Dusty air passes from the floor of a robot vacuum cleaner into a removable bin, and this piece closes the joint between them. The floor plate's top face is the datum; its opening is 72 × 12 mm. The seated bin's underside lies 3.5 mm above it and has a bead 1.2 mm wide and 1.4 high, whose centre line is a rounded rectangle of 79 × 19 mm round the same centre. The bin is held only by its weight and small magnets, so the joint may push back with about 3 N at most. It must hold 2,000 Pa of suction and survive daily removal of the bin. Sixty thousand are needed a year.

With so little force available, the seal has to be very soft: semi-closed foam that pushes back with about 10 kPa when squeezed by a third. Such sheet comes with an adhesive back, so a steel-rule die makes the piece and it sticks to the floor plate.

The foam is 3 mm thick. The bead's tip stands 2.1 mm above the plate and sinks in 0.9 mm. Only the bead presses: about 190 mm × 1.2 mm × 10 kPa = 2.3 N. If the whole ring were squeezed flat, its area of some 750 mm² would push back with over 7 N and lift the bin.

The ring measures 83 × 23 mm outside and 75 × 15 inside. It is 4 mm wide all round, so the bead has 1.4 mm on both sides for a bin that sits slightly off centre. The inner edge stays 1.5 mm clear of the opening, out of the stream of grit.

The part in build123d (millimetres):

```python
"""Inlet seal."""

from build123d import *

INLET = (72, 12)
SEAL_T = 3
RISER = (INLET[0] + 2, INLET[1] + 2)
INLET_SEAL = ((RISER[0] + 9, RISER[1] + 9, 6.5), (RISER[0] + 1, RISER[1] + 1, 2.5), SEAL_T)


def pad(x0, x1, y0, y1, corner=0):
    with BuildSketch() as sketch:
        with Locations(((x0 + x1) / 2, (y0 + y1) / 2)):
            if corner:
                RectangleRounded(abs(x1 - x0), abs(y1 - y0), corner)
            else:
                Rectangle(abs(x1 - x0), abs(y1 - y0))
    return sketch.sketch


def centred(length, width, corner=0, at=(0, 0)):
    return pad(at[0] - length / 2, at[0] + length / 2, at[1] - width / 2, at[1] + width / 2, corner)


outside = centred(*INLET_SEAL[0])
thickness = INLET_SEAL[2]
inside = centred(*INLET_SEAL[1])

with BuildPart() as piece:
    extrude(outside, thickness)
    if inside:
        extrude(inside, thickness, mode=Mode.SUBTRACT)

result = piece.part
```
